- Right-hand shell of the fuselage pod of an 80 kg unmanned aeroplane; 150 a year.
- Datum: the wing's leading edge on the centre plane, y aft, z up, in mm.
- Meets the left shell on the centre plane. Frames inside at y -717, -420, 262 and 381; firewall's rear face at y 564.
- The 560 mm chord wing lies on top from y 0.
- A nose hatch closes the top ahead of y -140. Its seam passes z -64 there and falls 4.8° forward. A 12 mm latch bush passes the side at y -201, z -87.
- Through the belly: a 19 mm strut at y -956 and a 72 mm lens at y -636, both on the centre plane; a gear saddle of 16 x 102 mm at 85 mm out, y 320; a 3 mm lead at 30 mm out, y 396.
- The tank's vent valve sits in the left shell only, in an 8 mm belly hole at 35 mm out, y -108.
- Up to 60 kg hangs in the pod at 3 g, shared by both shells.
- Outdoors, sun, splashed petrol.

The shell gives a smooth outside and ties the frames together. Its share of the load is 60 × 9.81 × 3 / 2 = 880 N. Under the wing the side is about 300 mm deep, so a 1.8 mm wall sees 880 / (300 × 1.8) = 1.6 MPa in shear. Sheet plastic is ample, and ASA keeps its strength in sun. Petrol is another matter: its aromatics soften ASA and crack it where it is stressed. The paint must therefore be a two-part polyurethane that bears petrol, laid over the routed edges too, and splashes are wiped off at once.

I form it in one piece, 1,688 mm long and 180 mm deep from the centre plane, and paint it. A round section would run parallel to the pull where the halves meet, so top and bottom slope by 1.5° there and the shell leaves its tool.

All openings are routed after forming. The strut gets 24 mm, the lens 80, the bush 13 and the saddle a slot with 1.5 mm all round. The left shell's 8 mm hole for the vent valve is cut here too; nothing fills it on this side, and it stays open to let petrol vapour out. The hatch edge is cut back 0.4 mm from the seam line, with a 50 mm radius in its rear corner so that no crack starts there.

CAD program (CadQuery, mm):

```python
"""Pod right half."""

import math
import cadquery as cq

RIM_BOND = 0.08
WING_TOP = ((0, 0), (0, 0.06), (0.17, 0.135), (0.45, 0.11), (0.65, 0.07))
WING_BOTTOM = ((0, 0), (0, -0.024), (0.03, -0.0335), (0.075, -0.0333), (0.2, -0.0288))
ROOT_CHORD = 560
SPAR_AT = 0.3
WING_WALL, SEAM = 0.9, 0.8
SPAR_Y = SPAR_AT * ROOT_CHORD
POD_NOSE, POD_NOSE_Z, POD_END, COWL_END = -1124, -238, 564, 780
POD_HALF, POD_TOP, POD_BELLY, POD_WIDEST, POD_REAR_TOP = 180, 62, -334, -130, 18
POD_WALL = 1.8
DRAFT = 1.5
SEAM_Y, SEAM_Z, SEAM_SLOPE, SEAM_CORNER, DECK_Z = -140, -64, 4.8, 50, 20
LATCH_Y = -201
LATCH_Z = -87
LATCH_BUSH = 12
CAMERA_Y, CAMERA_PORT, VENT_AT = -636, 80, (35, -108)
MAIN_Y = 320
BRAKE_LEAD_AT = (30, 396)
CLAMP_X, CLAMP_WIDE, CLAMP_LONG = 85, 15.88, 102  # the two clamps that hold the main landing gear's spring
STRUT_Y = -958
STRUT_Z = -333
RAKE = 7
STRUT_D = 19


def tan(degrees):
    return math.tan(math.radians(degrees))


def cos(degrees):
    return math.cos(math.radians(degrees))


def sin(degrees):
    return math.sin(math.radians(degrees))


def ease(v, start, end):
    """Runs smoothly from 0 at start to 1 at end."""
    t = min(max((v - start) / (end - start), 0), 1)
    return t * t * (3 - 2 * t)


def swell(run, length, power):
    """A rounded end: 0 at its tip, 1 from length on."""
    return math.sqrt(1 - (1 - min(run / length, 1)) ** power)


def crossing(above, a, b):
    """Where above() changes its sign between a and b."""
    first = above(a) > 0
    for _ in range(40):
        a, b = ((a + b) / 2, b) if (above((a + b) / 2) > 0) == first else (a, (a + b) / 2)
    return a


def foil_point(shape, t, grow):
    """The point (y, z) at t along an aerofoil's nose, grow outside it, and its direction there."""
    points = [cq.Vector(u * ROOT_CHORD, v * ROOT_CHORD) for u, v in shape]
    while len(points) > 2:
        points = [a + (b - a) * t for a, b in zip(points, points[1:])]
    way = (points[1] - points[0]).normalized()
    out = cq.Vector(-way.y, way.x) * (grow * math.copysign(1, shape[1][1]))
    return points[0] + (points[1] - points[0]) * t + out, way


def foil_z(shape, y, grow):
    """The height of an aerofoil's face at y."""
    last, way = foil_point(shape, 1, grow)
    if y >= last.x:
        return last.y + (y - last.x) * way.y / way.x
    return foil_point(shape, crossing(lambda t: foil_point(shape, t, grow)[0].x - y, 0, 1), grow)[0].y


def foil_nose(shape, grow):
    """The curved part of one face of an aerofoil in the YZ plane, from the leading edge."""
    steps = [0, 0.04, 0.09, 0.15, 0.22, 0.3, 0.4, 0.5, 0.65, 0.8, 1]
    nose = [foil_point(shape, t, grow) for t in steps]
    speed = [4 * ROOT_CHORD * math.dist(shape[a], shape[b]) for a, b in ((1, 0), (4, 3))]
    ways = [nose[0][1] * (speed[0] + 3 * grow), nose[-1][1] * speed[1]]
    return cq.Workplane("YZ").spline([p for p, _ in nose], tangents=ways, parameters=steps, scale=False).val()


def pod_row(y, wall=0.0):
    """Half width, bottom, top, height of the widest line, and how full the section is above and below it (2 is an ellipse)."""
    run, aft = y - POD_NOSE - wall, max((y - POD_END + 0.4 * wall * ease(y, POD_END, COWL_END)) / (COWL_END - POD_END), 0)
    cowl = math.sqrt(1 - 0.06 * aft - 0.51 * aft**5)
    mid = POD_NOSE_Z + (POD_WIDEST - POD_NOSE_Z) * ease(y, POD_NOSE, 0)
    top = POD_NOSE_Z + (POD_TOP - wall - POD_NOSE_Z) * swell(run, 540 - wall, 2.4) - (POD_TOP - POD_REAR_TOP) * ease(y, 150, 540)
    bottom = POD_NOSE_Z + (POD_BELLY + wall - POD_NOSE_Z) * swell(run, 420 - wall, 2.1) + 14 * ease(y, 0, POD_END)
    above = 2.4 + 0.8 * ease(y, POD_NOSE, -400) + 0.1 * ease(y, -300, 30) - 0.5 * ease(y, 300, COWL_END)
    below = 2.6 + 2.2 * ease(y, POD_NOSE, -400) - 1.6 * ease(y, 300, COWL_END)
    half = (POD_HALF - wall) * swell(run, 500 - wall, 2.6)
    return half * cowl, mid + (bottom - mid) * cowl, mid + (top - mid) * cowl, mid, *(n + 0.012 * wall * (n - 2) for n in (above, below))


def row_x(row, z):
    """A section's half width at z."""
    half, bottom, top, mid, above, below = row
    high, full = (top - mid, above) if z > mid else (mid - bottom, below)
    return crossing(lambda x: (x / half) ** full + (abs(z - mid) / (high - tan(DRAFT) * x)) ** full - 1, 0, half)


def row_edge(y, row):
    """One side of a section, from top to bottom, with draft at the parting."""
    half, bottom, top, mid, above, below = row
    points = []
    for a in range(0, 181, 9):
        high, full = (top - mid, above) if a < 90 else (mid - bottom, below)
        reach = (abs(cos(a)) ** full + abs(sin(a)) ** full) ** (-1 / full)
        x = half * reach * sin(a) if a < 180 else 0
        points.append(cq.Vector(x, y, mid + (high - tan(DRAFT) * x) * reach * cos(a)))
    ways = [cq.Vector(way, 0, -tan(DRAFT)) * (half * math.pi / 20) for way in (1, -1)]
    return cq.Edge.makeSpline(points, tangents=ways, parameters=list(range(21)), scale=False)


def spaced(start, end, count):
    return [start + (end - start) * k / (count - 1) for k in range(count)]


def nose_stations(tip, length, count):
    return [tip + length * t**2 for t in spaced(0.025, 1, count)]


def pod_body(wall=0.0, past=0.0):
    """The half at +x of the pod's body through its sections."""
    wires = []
    for y in nose_stations(POD_NOSE + wall, 520, 15) + spaced(POD_NOSE + 600, POD_END + past, 14):
        edge = row_edge(y, pod_row(y, wall))
        wires.append(cq.Wire.assembleEdges([edge, cq.Edge.makeLine(edge.endPoint(), edge.startPoint())]))
    return cq.Workplane(obj=cq.Solid.makeLoft(wires))


def hatch_opening():
    """The nose hatch, seen from the side in the frame of its seam."""
    grow = SEAM / 2
    seam = cq.Plane(origin=(0, SEAM_Y, SEAM_Z), xDir=(0, cos(SEAM_SLOPE), sin(SEAM_SLOPE)), normal=(1, 0, 0))
    return (
        cq.Workplane(seam)
        .moveTo(POD_NOSE, -grow)
        .lineTo(-SEAM_CORNER, -grow)
        .tangentArcPoint((grow, SEAM_CORNER), relative=False)
        .lineTo(grow, 200)
        .lineTo(POD_NOSE, 200)
        .close()
        .extrude(2 * POD_HALF, both=True)
    )


# The wing's section with a gap round it, seen from the side
SADDLE_GROW = WING_WALL + 0.2
saddle_bottom, saddle_top = (foil_nose(shape, SADDLE_GROW) for shape in (WING_BOTTOM, WING_TOP))


def wing_opening():
    """The wing's section, run out past the pod's end; its top is cut off at the deck."""
    end = POD_END + 40
    corners = [
        saddle_bottom.endPoint(),
        cq.Vector(0, end, foil_z(WING_BOTTOM, end, SADDLE_GROW)),
        cq.Vector(0, end, saddle_top.endPoint().z),
        saddle_top.endPoint(),
    ]
    lines = [cq.Edge.makeLine(a, b) for a, b in zip(corners, corners[1:])]
    outline = cq.Wire.assembleEdges([saddle_bottom, *lines, saddle_top])
    above_deck = cq.Workplane("XY", origin=(0, 0, DECK_Z)).box(1000, 2000, 200, centered=(True, True, False))
    return cq.Workplane("YZ").add(outline).toPending().extrude(2 * POD_HALF, both=True).cut(above_deck)


def deck_opening():
    """Seen from above: behind the line on which the pod's deck meets the wing's top."""
    start = saddle_top.positionAt(crossing(lambda t: saddle_top.positionAt(t).z - DECK_Z, 0, 1)).y
    ys = [start + (SPAR_Y - 20 - start) * t**1.6 for t in spaced(0, 1, 9)]
    edge = [(row_x(pod_row(y, POD_WALL), foil_z(WING_TOP, y, WING_WALL + 0.4)), y) for y in ys]
    return (
        cq.Workplane("XY", origin=(0, 0, DECK_Z - 2))
        .spline(edge)
        .lineTo(-30, ys[-1])
        .lineTo(-30, POD_END + 40)
        .lineTo(POD_HALF + 20, POD_END + 40)
        .lineTo(POD_HALF + 20, start)
        .close()
        .extrude(100)
        .edges(cq.selectors.NearestToPointSelector((*edge[0], DECK_Z - 2 + 50)))
        .fillet(3.3)
    )


def belly_holes():
    """Round openings (x, y, diameter)."""
    strut_y = STRUT_Y + (pod_row(STRUT_Y)[1] - STRUT_Z) * sin(RAKE)
    return [(0, strut_y, STRUT_D + 5), (0, CAMERA_Y, CAMERA_PORT), (*VENT_AT, 8), (*BRAKE_LEAD_AT, 6)]


def saddle_slot():
    return (
        cq.Workplane("XY", origin=(0, 0, POD_BELLY - 10))
        .center(CLAMP_X, MAIN_Y)
        .rect(CLAMP_WIDE + 3, CLAMP_LONG + 3)
        .extrude(60)
        .edges("|Z")
        .fillet(3.5)
    )


def pod_shell():
    latch = cq.Workplane("YZ").center(LATCH_Y, LATCH_Z).circle((LATCH_BUSH + 1) / 2).extrude(2 * POD_HALF, both=True)
    shell = (
        pod_body(RIM_BOND)
        .translate((RIM_BOND, 0, 0))
        .cut(pod_body(POD_WALL, 1))
        .cut(hatch_opening())
        .cut(wing_opening())
        .cut(latch)
        .cut(deck_opening())
        .cut(saddle_slot())
    )
    for x, y, d in belly_holes():
        shell = shell.cut(cq.Workplane("XY", origin=(x, y, POD_BELLY - 10)).circle(d / 2).extrude(60))
    return shell


part = pod_shell()

result = part.mirror("YZ")
```
